A thumb plunger on a handheld instrument needs a guide that also finishes the open mouth of its case. Take the rod's axis at the mouth plane as datum. The 5 mm rod slides 10 mm, and a clip 9 mm across on it must stop 1 mm outside the plane. Measured 2 mm behind the axis, the mouth's rim is about 29 mm wide outside and 25 mm inside; its front wall's inner face is 13.2 mm ahead of the axis, and a flat wall runs 10.8 mm behind it. The thumb cap comes down to 15 mm outside the plane. Inside the case, a cam with a fin up to 3.6 mm wide, reaching 8.1 mm behind the axis, travels with the rod and must not turn. A spring seat 12.8 mm across is welded on 23 mm inside and may pull inward with 80 N. Wiped with ethanol indoors; 3,000 a year.

I mould it in ABS, which welds well to a seat of the same plastic, and keep every feature along the axis so that the tool opens straight.

The visible part is a shell with 1.8 mm walls, 13 mm tall, which leaves 2 mm under the pressed cap. Its edge bears on the mouth's rim and takes the 80 N there. Three lugs reach 5 mm into the mouth and centre it. At the front edges of the two side lugs the mouth is only 24.7 to 24.8 mm wide. I make them 24.5 mm across at the tip and 24.6 mm at the root, which leaves about 0.1 mm a side; 0.3 mm wider, they would have no play.

The rod runs in a guide 12 mm long, 5.3 mm in bore at the outer end and slightly wider inward for draft. The guide hangs inside a barrel, and its inner end is the clip's stop. The barrel is 12.8 mm outside and 10.4 mm in bore at the weld. A slot along its back, 3.8 mm wide at its narrow end, leaves the fin about 0.1 mm a side there, so the cap cannot turn.

The gap between guide and barrel runs outward to 2 mm from the visible top face. If it stopped 2 mm sooner, the plastic round the guide's outer end would be solid for 4 mm, over twice the shell's wall, and would sink on that face.

CAD program (FreeCAD, mm):

```python
"""Collar. Origin on the rod's axis at the mouth plane; x runs into the case, z to the front.

MOUTH, ROD_Z, COLLAR, GUIDE_END and SEAT_X count from a point 89 mm outside that origin and 18 mm behind it.
"""

import math

import FreeCAD as App
import Part
from FreeCAD import Vector

MOUTH = 89
DRAFT = math.tan(math.radians(2))
ROD_Z = 18
COLLAR = [(MOUTH, 15.3, 7.4, 33.2), (83.5, 15, 7.5, 32.6), (77.6, 10.6, 7.7, 29.2), (76.7, 9.7, 7.9, 28.4), (76.2, 8.8, 8.4, 27.6), (76, 7.8, 9.2, 26.6)]  # x, half width, back, front
COLLAR_WALL, GUIDE_D, GUIDE_END, BARREL_D, BARREL_BORE = 1.8, 5.3, 88, 12.8, 10.4
FIN_HALF = 1.7
SEAT_X = 112
CENTRING_L = 5
ALONG = App.Placement(Vector(), App.Rotation(Vector(0, 1, 0), 90)).toMatrix()


def smooth(points):
    curve = Part.BSplineCurve()
    curve.buildFromPoles(points, False, 3)
    return curve.toShape()


def arch(w, foot, h, ry, rz):
    """A section: drafted sides from foot, two corners and a flat top."""
    ry, rz = min(max(ry, 0.6), w - DRAFT * h - 0.6), min(max(rz, 0.6), h - max(foot, 0) - 0.5)
    half = [(w, foot), (w, (foot + h - rz) / 2)]
    half += [(w - ry + ry * math.cos(k * math.pi / 10), h - rz + rz * math.sin(k * math.pi / 10)) for k in range(6)]
    half = [(y - DRAFT * n, n) for y, n in half]
    half.append((half[-1][0] / 2, h))
    points = [Vector(0, y, n) for y, n in half + [(0, h)] + [(-y, n) for y, n in reversed(half)]]
    return Part.Wire([smooth(points), Part.makeLine(points[-1], points[0])])


def rib(x0, x1, y0, y1, tip, root, draft):
    """A drafted block along z, to these sizes at its tip."""
    more = abs(root - tip) * math.tan(math.radians(draft))
    sections = []
    for z, m in ((tip, 0), (root, more)):
        corners = [Vector(x0 - m, y0 - m, z), Vector(x1 + m, y0 - m, z), Vector(x1 + m, y1 + m, z), Vector(x0 - m, y1 + m, z)]
        sections.append(Part.makePolygon(corners + corners[:1]))
    return Part.makeLoft(sections, True, True)


def turned(*profile):
    """A round about x from (x, diameter) corners."""
    points = [Vector(x, d / 2, 0) for x, d in profile]
    face = Part.Face(Part.makePolygon(points + points[:1]))
    return face.revolve(Vector(0, 0, 0), Vector(1, 0, 0), 360)


def collar_body(inset):
    rows = COLLAR if not inset else [(MOUTH + 0.5, *COLLAR[0][1:]), (COLLAR[1][0] + 0.5, *COLLAR[1][1:]), (COLLAR[-1][0] + inset, *COLLAR[2][1:])]
    sections = [
        arch(w - inset, z0 + inset, z1 - inset, 0.88 * w - inset, 1.05 * w - inset).translated(Vector(x - MOUTH, 0, -ROD_Z))
        for x, w, z0, z1 in rows
    ]
    return Part.makeLoft(sections, True, True)


top, guide, end = COLLAR[-1][0] - MOUTH, GUIDE_END - MOUTH, SEAT_X - MOUTH

room = collar_body(COLLAR_WALL)
# webs
room = room.cut(rib(1.4, 2.6, -16, 16, 2.5, top, 0.5).transformed(ALONG))
room = room.cut(rib(-16, 0, -0.6, 0.6, 2.5, top, 0.5).transformed(ALONG))

collar = collar_body(0).cut(room)

# lugs that centre it in the mouth
cross_lug = rib(1.4, 2.6, -12.25, 12.25, CENTRING_L, 0, 0.5).transformed(ALONG)
front_lug = rib(-13, 0, -0.6, 0.6, CENTRING_L, 0, 0.5).transformed(ALONG)
lead_in = Part.makeBox(9, 4, 2, Vector(0, -2, 0))
lead_in = lead_in.rotated(Vector(0, 0, 0), Vector(0, 1, 0), 6.5).translated(Vector(0, 0, 13))
collar = collar.fuse([cross_lug, front_lug.cut(lead_in)])

barrel = turned((top + 1, 0), (top + 1, BARREL_D + 0.7), (end, BARREL_D), (end, 0))
collar = collar.fuse(barrel).removeSplitter()
collar = collar.cut(turned((top, 0), (top, GUIDE_D), (guide, GUIDE_D + 0.22), (guide, 7.3), (top + 2, 7.5), (top + 2, BARREL_BORE - 0.6), (end, BARREL_BORE), (end, 0)))
collar = collar.cut(rib(4, 8, -FIN_HALF - 0.2, FIN_HALF + 0.2, guide + 0.1, end + 1, 0.5).transformed(ALONG))  # slot for the cam's fin

result = collar
Part.show(result)
```
